Floor pan of a 600 g classroom robot; 5,000 a year. It carries a lift-off cover that pupils open without tools, and its contents should stay visible.

Datum: floor under the axle's middle, x rearward, z up, mm.
- Cover: wall 1.8, 84.6 wide, x -117.5 to 25. Its edge is at z 19.5, rising to 35 between x -100 and -44. Windows: y ±12.2, sill z 21, at the nose; y -20, sill z 38.5, at the back. Side notches 4.4 wide at x -42.
- Caster: cup 26.6 across at x -88.7; flange underside z 18.4, M3 at y ±20. The flange's ears narrow from 24.6 at y ±7.1 to 7.3 at y ±22.1, and a board lies on it at z 20.
- M3 pillars end at z 21.6, at (14, ±11).
- Drive plates, 1.6 thick, at y ±17.8, x -20.6, end at z 19.2 and need sideways support. M3 nuts on their inner faces reach down to z 21.1.
- Drives pass the sides behind x -28.3, above z 21.4.
- Sensors 10.2 x 5.8 look down at (-103, ±16); one looks forward at z 20.8.

A hand puts 50 N on the cover.

Clear polycarbonate shows the contents and bends without cracking, which the catches need. Moulding forms them with the floor and walls, which are 1.8 mm thick.

The cover's edge stands on a bead round most of the outside, and a lip 2 mm higher guides it. The rear catch is an arm 1.25 thick and 19.5 long. Clearing its 0.8 barb strains it 3 × 1.25 × 0.8 / (2 × 19.5²) = 0.4%, and a gusset 1.85 behind it stops a hard press. The two nose barbs have undersides sloped 40° from the level, so they let go when the cover is pulled. A gabled key on each side fits the cover's notches and holds it fore and aft.

Bosses rise to the caster's flange and to the pillars, with the screw heads let in from below. At the pillars they are sunk wholly; at the caster the pockets are only 1.1 deep, so the 2.4 high heads stand 1.3 out of the pan, 14.5 off the ground. Ribs 12 long stand about 0.1 off each face of the drive plates, so the floor ties both drives together. The side walls are cut down to z 18.4 where the drives pass.

CAD program (build123d, mm):

```python
"""Tray."""

import math
from functools import cache
from build123d import *

caster_x = -88.7
caster_pitch = 40
caster_height = 20
caster_flange = 1.6
caster_d = 26.6
pcb = 1.6
pitch = 2.54
line_z = caster_height
front_pillars = [(caster_x, side * caster_pitch / 2) for side in (-1, 1)]
rear_pillars = [(14, -11), (14, 11)]
wall = 1.8
case_half = 42.3
case_rear = 25
case_draft = 1
rear_r = 10
nose_x = -109
face_half, face_crown, cheek_run, cheek_r, crease_r = 23, 1, 24, 30, 10
bumper_out = 4
bumper_crown = 3.5
seam_low, seam_high, seam_from, seam_to = 19.5, 35, -100, -44
rear_panel_half = 32
bumper_notch = (12, 17.4, 24.2)  # width, bottom, top
barb, barb_height, barb_play = 0.8, 3, 0.1
front_catch_y, front_catch_z, front_catch_width, front_return = 10.6, 21, 4, 50  # a detent: it holds some 14 N, and lets go when the shell is pulled
nose_arm_root, nose_arm_thickness, nose_slits = 23.2, 1.4, ((14, 1.8), (23.2, 1))  # each slit: how far out it runs, and its width
rear_catch_y, rear_catch_z, rear_catch_width, rear_arm_root, arm_slit, arm_thickness = -20, 38.5, 8, 19, 1.6, 1.25
stop_z, stop_gap, stop_foot, stop_thickness = 34, 1.85, 8, 1.3  # behind the rear catch
key_x = -42
key_width = 4.2
key_flank = 1.6
key_height = 3.4
key_lean = (3, 14)
window_draft, shut_off = 1, 3.1
tray_z, tray_r, tray_draft, tray_gap, lip, ledge = 15.8, 2.4, 0.6, 0.2, 2, 1.5
tray_nose_shift, lip_lead = 0.4, 1
tray_cutout = [(-33.5, 40), (-32.5, 27), (-29.5, 18.4)]
boss_d, boss_bore, boss_floor, tray_hole = 9.6, 6.4, 1.5, 3.4
caster_peg, caster_peg_d = (7.9, 17.1), 2  # from the caster's axis
jaw_length, jaw_thickness, jaw_top, jaw_play, jaw_lead = 12, 1.3, 21.3, 0.12, 0.6  # round the feet of the inner motor plates
gearbox_y = 28
box_depth = 9.4
box_draft = 0.6
mount_x = -20.6
inner_plate_y = gearbox_y - box_depth - pcb / 2
sensor_size = (10.2, 5.8, 6)
line_sensor = (-103, 16)


def slope(degrees):
    return math.tan(math.radians(degrees))


def polar(r, degrees):
    return r * math.cos(math.radians(degrees)), r * math.sin(math.radians(degrees))


def row(count, step=pitch):
    return [(k - (count - 1) / 2) * step for k in range(count)]


def post(x, y, d, z0, z1, draft=box_draft):
    """A round boss or core pin that is d across at z0 and narrows toward z1."""
    small = d / 2 - abs(z1 - z0) * slope(draft)
    with BuildPart() as part:
        with BuildSketch(Plane.XZ):
            Polygon((0, z0), (d / 2, z0), (small, z1), (0, z1), align=None)
        revolve(axis=Axis.Z)
    return Pos(x, y) * part.part


def turned(profile):
    """A solid of revolution about Z from its (r, z) corners."""
    with BuildPart() as part:
        with BuildSketch(Plane.XZ):
            Polygon(*profile, align=None)
        revolve(axis=Axis.Z)
    return part.part


def plan(middle, crease, cheek, half, rear, inset, r=cheek_r):
    """The case from above: a crowned face, two round cheeks, straight sides and a flat back."""
    face = face_half - inset / 5
    with BuildSketch() as outline:
        with BuildLine():
            ThreePointArc((crease, face), (middle, 0), (crease, -face))
            RadiusArc((crease, -face), (cheek, -half), inset - r)
            Polyline((cheek, -half), (rear, -half), (rear, half), (cheek, half))
            RadiusArc((cheek, half), (crease, face), inset - r)
        make_face()
        fillet(outline.vertices().sort_by(Axis.X)[-2:], rear_r - inset)
        fillet([v for v in outline.vertices() if v.X < cheek + 0.01], crease_r - inset)
    return outline.sketch.face()


@cache
def under_seam(lift=0.0, reach=90):
    """All that lies under the S-shaped seam of the case, raised by lift."""
    low, high = seam_low + lift, seam_high + lift
    turn = ((seam_from + seam_to) / 2, (low + high) / 2)
    with BuildPart() as part:
        with BuildSketch(Plane.XZ):
            with BuildLine():
                TangentArc((seam_from, low), turn, tangent=(1, 0))
                TangentArc((seam_to, high), turn, tangent=(-1, 0))
                Polyline((seam_to, high), (2 * reach, high), (2 * reach, -reach), (-2 * reach, -reach), (-2 * reach, low), (seam_from, low))
            make_face()
        extrude(amount=reach, both=True)
    return part.part


def window(plane, u, z, width, height, r=0.8, depth=16, draft=window_draft):
    """An opening that starts inside the wall and widens outward; round if r is None."""
    grow = 2 * depth * slope(draft)
    with BuildPart() as part:
        for offset, more in ((0, 0), (depth, grow)):
            with BuildSketch(plane.offset(offset)):
                with Locations((u, z)):
                    if r is None:
                        Circle((width + more) / 2)
                    else:
                        RectangleRounded(width + more, height + more, r + more / 2)
        loft()
    return part.part


def bumper_opening(z0, z1):
    """The front sensor's notch: it ends at z0 and widens toward z1."""
    width, more = bumper_notch[0] / 2, abs(z1 - z0) * slope(3)
    with BuildPart() as part:
        with BuildSketch(Plane.YZ.offset(-125)):
            Polygon((-width, z0), (width, z0), (width + more, z1), (-width - more, z1), align=None)
        extrude(amount=17, dir=(1, 0, 0))
    return part.part


def key_flanks(z, play=0.0):
    """The front and the rear flank of a key at the height z over the seam."""
    half = key_width / 2 + play
    return (key_x - half + z * slope(key_lean[0]), seam_high + z), (key_x + half - z * slope(key_lean[1]), seam_high + z)


tray_rim_z = seam_high + lip
tray_inset = wall + tray_gap + (tray_rim_z - seam_low) * slope(case_draft)


def tray_plan(z, inset):
    inset += (tray_rim_z - z) * slope(tray_draft)
    crease = nose_x + inset - tray_nose_shift
    return Pos(0, 0, z) * plan(crease - face_crown - bumper_out - bumper_crown, crease - bumper_out, crease + cheek_run - 0.9 * inset, case_half - inset, case_rear - inset, inset)


@cache
def basin(inset, floor_z, r=0.0):
    """The solid inside the tray's outline, inset from the shell's, from floor_z to well over the rim."""
    with BuildPart() as part:
        loft([tray_plan(floor_z, inset), tray_plan(tray_rim_z + 8, inset)], ruled=True)
        if r:
            fillet(part.faces().sort_by(Axis.Z)[0].edges(), r)
    return part.part


def tray_room():
    return basin(tray_inset + wall, tray_z + wall, tray_r - wall)


def tray_seats():
    """Where the tray is screwed on: x, y and the height of the boss."""
    return [(x, y, caster_height - caster_flange) for x, y in front_pillars] + [(x, y, line_z + pcb) for x, y in rear_pillars]


def tray_back(z):
    """The outer face of the rear wall."""
    return case_rear - tray_inset - (tray_rim_z - z) * slope(tray_draft)


def rear_arm_cuts():
    """The slits and the recess that make the rear catch a spring."""
    with BuildPart() as part:
        with BuildSketch(Plane.YZ.offset(case_rear - 5.5)):
            y, lean = -rear_catch_width / 2 - 0.75, (50 - rear_arm_root) * slope(shut_off)
            Polygon((y, rear_arm_root), (y + lean, 50), (y - arm_slit - lean, 50), (y - arm_slit, rear_arm_root), align=None)
        extrude(amount=10, dir=(1, 0, 0))
        mirror(about=Plane.XZ)
        with BuildSketch(Plane.XZ):
            inside, blend = tray_back(rear_arm_root) - wall - 0.5, rear_arm_root + 1.3
            Polygon((inside, rear_arm_root + 0.1), (tray_back(blend) - arm_thickness, blend), (tray_back(50) - arm_thickness, 50), (inside, 50), align=None)
        extrude(amount=rear_catch_width / 2 + arm_slit, both=True)
    return Pos(0, rear_catch_y) * part.part


def tray_nose():
    """The centre's x and the radius of the tray's crowned nose, at the height of its catches."""
    sag, inset = face_crown + bumper_crown, tray_inset + (tray_rim_z - front_catch_z) * slope(tray_draft)
    r = ((face_half - inset / 5) ** 2 + sag ** 2) / (2 * sag)
    return nose_x + inset - tray_nose_shift - bumper_out - sag + r, r


def nose_arm_cuts():
    """Slits through the floor free the nose wall on each side of the sensor, as two springs that carry the front barbs."""
    centre, r = tray_nose()
    low, high, end = tray_z - 0.2, front_catch_z + 5, bumper_notch[0] / 2
    back = lambda z: r - nose_arm_thickness - (front_catch_z - z) * slope(tray_draft)
    start = math.degrees(math.asin((end - 1) / r))
    with BuildPart() as part:
        for y, width in nose_slits:
            with BuildSketch(Plane((centre, 0, 0), x_dir=polar(1, 180 + start), z_dir=polar(1, 90 + start))):
                Polygon((back(low) - width, low), (back(low), low), (back(high), high), (back(low) - width - 0.3, high), align=None)
            revolve(axis=Axis((centre, 0, 0), (0, 0, 1)), revolution_arc=math.degrees(math.asin(y / r)) - start)
        add(window(Plane.XY.offset(low), centre - r, 0.7 - end, 6, 1.2, 0.3, 3, shut_off))
        mirror(about=Plane.XZ)
    return part.solids()


def tray_cutouts():
    """The wheel openings in the side walls, the cuts round the three catches, and the sensor's notch."""
    with BuildPart() as part:
        with BuildSketch(Plane.XZ.offset(rear_panel_half - 4)):
            Polygon(*tray_cutout, (40, tray_cutout[-1][1]), (40, 50), (tray_cutout[0][0] - 1, 50), align=None)
        extrude(amount=20, dir=(0, -1, 0))
        with BuildSketch(Plane.YZ):
            Polygon((-rear_panel_half, 10), (-rear_panel_half + 45 * slope(shut_off), 55), (-25, 55), (-25, 10), align=None)
        extrude(amount=50, both=True, mode=Mode.SUBTRACT)
        mirror(about=Plane.XZ)
    return [*part.solids(), rear_arm_cuts(), *nose_arm_cuts(), bumper_opening(bumper_notch[1], 30)]


def catch_places():
    """Each catch: its frame on the tray's outer face at the sill of the shell's window, X pointing out; its width, its arm's thickness, and how far its barb's underside rises."""
    centre, r = tray_nose()
    angle, rise = math.degrees(math.asin(front_catch_y / r)), barb / slope(front_return)
    front = [(Pos(centre, 0, front_catch_z) * Rot(0, 0, 180 + a) * Pos(r, 0), front_catch_width, nose_arm_thickness, rise) for a in (-angle, angle)]
    return front + [(Pos(case_rear - tray_inset, rear_catch_y, rear_catch_z), rear_catch_width - 1, arm_thickness, 0)]


def tray_catches():
    """Tabs with a barb, whose ramp runs across the whole top."""
    out = tray_gap + barb
    with BuildPart() as part:
        for place, width, thickness, rise in catch_places():
            tip = barb_play + rise
            with BuildSketch(Plane(place * Plane.XZ.location)):
                Polygon((-wall - 0.5, -3), (-0.1, -3), (-0.1, tip - rise * (out + 0.1) / barb), (out, tip), (out - 0.02, tip + 0.25), (0.3 - thickness, barb_height), (-wall - 0.5, barb_height), align=None)
            extrude(amount=width / 2, both=True)
    return part.part


def tray_keys():
    """A gabled lug on each side wall stands in a notch of the shell's edge, and holds the shell fore and aft."""
    front, rear = key_flanks(key_flank)
    ridge, top = (front[0] + rear[0]) / 2, seam_high + key_height
    inner, outer = case_half - tray_inset - wall + 0.2, case_half - 0.5
    with BuildPart() as part:
        with BuildSketch(Plane.XZ.offset(inner)):
            Polygon(*key_flanks(-0.5), rear, (ridge + 0.25, top), (ridge - 0.25, top), front, align=None)
        extrude(amount=outer - inner)
        with BuildSketch(Plane.YZ):
            Polygon((-outer, seam_high - 1), (-inner + 0.01, seam_high - 1), (-inner - 0.1, top + 1), (-outer + 0.2, top + 1), align=None)
        extrude(amount=-2 * key_x, both=True, mode=Mode.INTERSECT)
        mirror(about=Plane.XZ)
    return part.solids()


def tray_jaws():
    """Two pairs of ribs take the feet of the inner motor plates: the floor then ties the two drives together, and spares the main board."""
    floor, gap = tray_z + wall - 0.2, pcb / 2 + jaw_play
    lean = (jaw_top - floor) * slope(tray_draft)
    section = [(gap - lean, floor), (gap + jaw_thickness, floor), (gap + jaw_thickness - lean, jaw_top), (gap + jaw_lead, jaw_top), (gap, jaw_top - jaw_lead)]
    with BuildPart() as part:
        for way, drop in ((1, 0), (-1, 0.7)):  # the inner rib ends under the nut
            with BuildSketch(Plane.YZ.offset(mount_x)):
                Polygon(*[(inner_plate_y + way * y, max(z - drop, floor)) for y, z in section[::way]], align=None)
            extrude(amount=jaw_length / 2, both=True)
        with BuildSketch(Plane.XZ):
            Polygon(*[(mount_x + side * (jaw_length / 2 - more), z) for side, more, z in ((-1, 0, floor), (1, 0, floor), (1, 0.4, jaw_top), (-1, 0.4, jaw_top))], align=None)
        extrude(amount=case_half, both=True, mode=Mode.INTERSECT)
        mirror(about=Plane.XZ)
    return part.solids()


def caster_pegs():
    """The caster drops into the tray with its cup through the hole and its ears against these."""
    r, top = caster_peg_d / 2, caster_height - 0.3
    peg = turned([(0, tray_z + 1), (r + 0.03, tray_z + 1), (r, top - 0.4), (r - 0.4, top), (0, top)])
    return [Pos(caster_x + caster_peg[0], y) * peg for y in row(2, 2 * caster_peg[1])]


def tray_ledge():
    """The bead that the shell's edge stands on; it is left out along the nose's springs and under the rear barb."""
    with BuildPart() as part:
        add(basin(0.3, tray_z))
        add(under_seam(), mode=Mode.INTERSECT)
        add(under_seam(-ledge), mode=Mode.SUBTRACT)
        with Locations((case_rear - tray_inset, rear_catch_y, seam_high)):
            Box(8, rear_catch_width + 3.5, 16, mode=Mode.SUBTRACT)
        with Locations((nose_x, 0, seam_low)):
            Box(30, 2 * nose_arm_root, 10, mode=Mode.SUBTRACT)
    return part.part


def tray_bosses():
    return [post(x, y, boss_d + 0.2, tray_z + 1, top, 1) for x, y, top in tray_seats()]


def catch_stop():
    """A gusset that stops the rear catch's arm soon after it lets go, however hard it is pressed."""
    face, foot = tray_back(stop_z) - arm_thickness - stop_gap, tray_z + wall - 0.2
    lean = (stop_z - foot) * slope(tray_draft)
    with BuildPart() as part:
        for z, length, more in ((foot, stop_foot, lean), (stop_z, 3, 0)):
            with BuildSketch(Plane.XY.offset(z)):
                with Locations((face + more, rear_catch_y)):
                    Rectangle(length, stop_thickness + 2 * more, align=(Align.MAX, Align.CENTER))
        loft()
    return part.part


def tray_holes():
    """Screw seats, the caster's hole and the line sensors' windows, all widening downward."""
    low = tray_z - 1
    holes = [post(caster_x, 0, caster_d + 1, low, tray_z + wall, shut_off)]
    for x, y, top in tray_seats():
        holes += [post(x, y, boss_bore + 0.2, low, top - boss_floor, 1), post(x, y, tray_hole + 0.1, top - boss_floor - 1, top, 1)]
    plane = Plane((0, 0, tray_z + wall + 1.2), x_dir=(1, 0, 0), z_dir=(0, 0, -1))
    return holes + [window(plane, line_sensor[0], y, sensor_size[0] + 0.7, sensor_size[1] + 0.7, 0.5, 4, shut_off) for y in row(2, 2 * line_sensor[1])]


def tray_outside():
    """The lip over the seam is chamfered all round, and guides the shell's edge."""
    with BuildPart() as part:
        add(basin(tray_inset, tray_z, tray_r))
        add(under_seam(lip), mode=Mode.INTERSECT)
        rim = [edge for face in part.faces() if face.center().Z > seam_low and face.normal_at().Z > 0.5 for edge in face.edges()]
        chamfer([edge for edge in rim if abs((edge @ 0.5).Y) > 1 or not seam_from - 1 < (edge @ 0.5).X < seam_to + 1], lip_lead)
        add([tray_ledge(), tray_catches()])
    return part.part


with BuildPart() as part:
    add(tray_outside())
    add([tray_room(), *tray_cutouts()], mode=Mode.SUBTRACT)
    add([*tray_bosses(), catch_stop(), *tray_keys(), *tray_jaws(), *caster_pegs()])
    add(tray_holes(), mode=Mode.SUBTRACT)

result = part.part
```
